- Job: keep spray mist and wash water out of the seam between a drone's upper and lower shells, at the front or rear.
- The two rims are plain edges of plastic, 1.9 mm thick, and stand 0.7 mm apart once the shells are screwed down.
- Datum: the machine's centre, seen from above. The rim's outer edge runs straight at y = 186 mm from x = −57 to +57. At each end it turns back by 30°, with a 9 mm corner radius.
- About 16 mm beyond each corner the seam meets a rubber collar round an arm.
- The shells are vacuum formed, so the rims may not line up exactly.
- The upper shell comes off for service; the seal should stay on the lower one.
- Yearly need: 600.

Formed rims are never quite flat, so the seal must yield under very little force. Closed-cell foam does that and does not soak up water. I take 1 mm sheet: in the 0.7 mm gap it is squeezed by 30%.

The strip is 5 mm wide although the rims are only 1.9 mm thick. Its outer edge is flush with the shell, and the other 3.1 mm reaches inward. If the upper rim sits a little further in than the lower one, it still lands on foam, but the inner part has nothing beneath it. The foam is squeezed only where the two rims overlap: 1 mm out of line leaves 0.9 mm of seal. A strip as narrow as the rim would also be hard to lay.

The outline follows the rim round both corners and stops at the collars, so one piece covers the whole end without a joint at the bends. A steel-rule die cuts it from sheet in one stroke. It is stuck to the lower rim.

CAD program (FreeCAD, mm):

```python
"""End gasket."""

import math
import FreeCAD as App
import Part
from FreeCAD import Vector

ARM_COUNT = 6
SEAM_Z = 462
SEAM_GAP = 0.7
SHELL_CORNER = 9
SEAM_STRIP = (5, 1)  # width and thickness of the foam between the shells
BELLY_ROWS = [(SEAM_Z - SEAM_GAP, 189, 44, 186, 57), (438, 187, 43, 184, 56), (435, 184, 43, 182, 56), (431, 131, 94, 177, 56), (417, 100, 99, 161, 56), (416, 94, 97, 155, 53)]
COLLAR_WIDTH = 55
COLLAR_T = 8
COLLAR_R = 183


def sin(a):
    return math.sin(math.radians(a))


def cos(a):
    return math.cos(math.radians(a))


def reaches(side, side_half, end, end_half):
    """How far the faces of a twelve-sided plan lie from its middle, at 0, 30, 60 and 90 degrees."""
    return side, side * cos(30) + side_half * sin(30), end_half * cos(60) + end * sin(60), end


def plan_corners(reach):
    """Anticlockwise, from the corner between the faces at 0 and 30 degrees."""
    d = [reach[k] for k in (0, 1, 2, 3, 2, 1)] * 2
    normals = [(cos(30 * k), sin(30 * k)) for k in range(12)]
    pairs = [(normals[k], d[k], normals[(k + 1) % 12], d[(k + 1) % 12]) for k in range(12)]
    return [(2 * (p * n[1] - q * m[1]), 2 * (q * m[0] - p * n[0])) for m, p, n, q in pairs]


def plan(reach, corner, height):
    """A slab with the twelve-sided outline of the shells, with rounded corners."""
    points = [Vector(x, y, 0) for x, y in plan_corners(reach)]
    slab = Part.Face(Part.makePolygon(points + points[:1])).extrude(Vector(0, 0, height))
    upright = [e for e in slab.Edges if e.BoundBox.ZLength > height / 2]
    return slab.makeFillet(corner, upright)


def seam_strip(toward):
    """The strip on the lower shell's rim between two arms, that lies toward this angle."""
    width, thickness = SEAM_STRIP
    rim = reaches(*BELLY_ROWS[0][1:])
    ring = plan(rim, SHELL_CORNER, thickness)
    ring = ring.cut(plan([r - width for r in rim], SHELL_CORNER - width, thickness))
    collar = Part.makeBox(4 * COLLAR_T, COLLAR_WIDTH, 3 * thickness,
                          Vector(COLLAR_R - 2 * COLLAR_T, -COLLAR_WIDTH / 2, -thickness))
    for k in range(ARM_COUNT):
        ring = ring.cut(collar.rotated(Vector(0, 0, 0), Vector(0, 0, 1), k * 360 / ARM_COUNT))
    target = Vector(COLLAR_R * cos(toward), COLLAR_R * sin(toward), 0)
    return min(ring.Solids, key=lambda s: s.CenterOfMass.distanceToPoint(target))


gasket = seam_strip(90)

result = gasket
Part.show(result)
```
